In a robot's sealed joint, six power transistors on the underside of a circuit board give off 4.5 W, which has to reach an aluminium plate below them and so the casting. From the plate's upper face, the board lies 10.96 mm up, and a soft thermal pad 3 mm thick, 56 mm long and 8 mm wide covers the transistors; the plate is 3 mm thick and has two 3.4 mm holes, 30 mm apart under the pad's centre line, open to screws from below. Three joints in each arm need one, 1,500 a year in all.

What remains between plate and pad is 10.96 − 3 = 7.96 mm, and standard square bar of 7.938 mm fills it. So the piece is sawn from 6061 bar and needs no milling. Cut 56 mm long, it backs the whole pad.

The metal hardly resists the heat: 4.5 W through 7.9 mm of aluminium over 56 × 7.9 mm costs about 0.5 K if it spreads evenly, against some 5 K in a pad of 6 W/mK.

Two M3 threads go right through, 30 mm apart, tapped in a jig. M3x8 screws from below pass the 3 mm plate and hold in 5 mm of thread, so they end well short of the pad. Tumbling takes off the saw's burrs, which would otherwise keep the bar from lying flat on the plate.

CAD program (build123d, mm):

```python
"""Heat bar. Leads the power stage's 4.5 W through the encoder plate and its aluminium standoffs into the casting, at about 3 K a watt.
z = 0 is the bar's upper face, under the pad; the plate's upper face lies at z = -7.938."""

from build123d import *

HEAT_BAR, HEAT_BAR_LENGTH, HEAT_SCREW, HEAT_SCREW_SPAN = 7.938, 56, (3, 8), 30  # under a large board's transistors


def heat_screw_places(bar=Location()):
    return [bar * Pos(0, side * HEAT_SCREW_SPAN / 2, 0) for side in (-1, 1)]


with BuildPart() as part:
    Box(HEAT_BAR, HEAT_BAR_LENGTH, HEAT_BAR, align=(Align.CENTER, Align.CENTER, Align.MAX))
    with Locations(*heat_screw_places()):
        Hole(HEAT_SCREW[0] / 2)

result = part.part
```
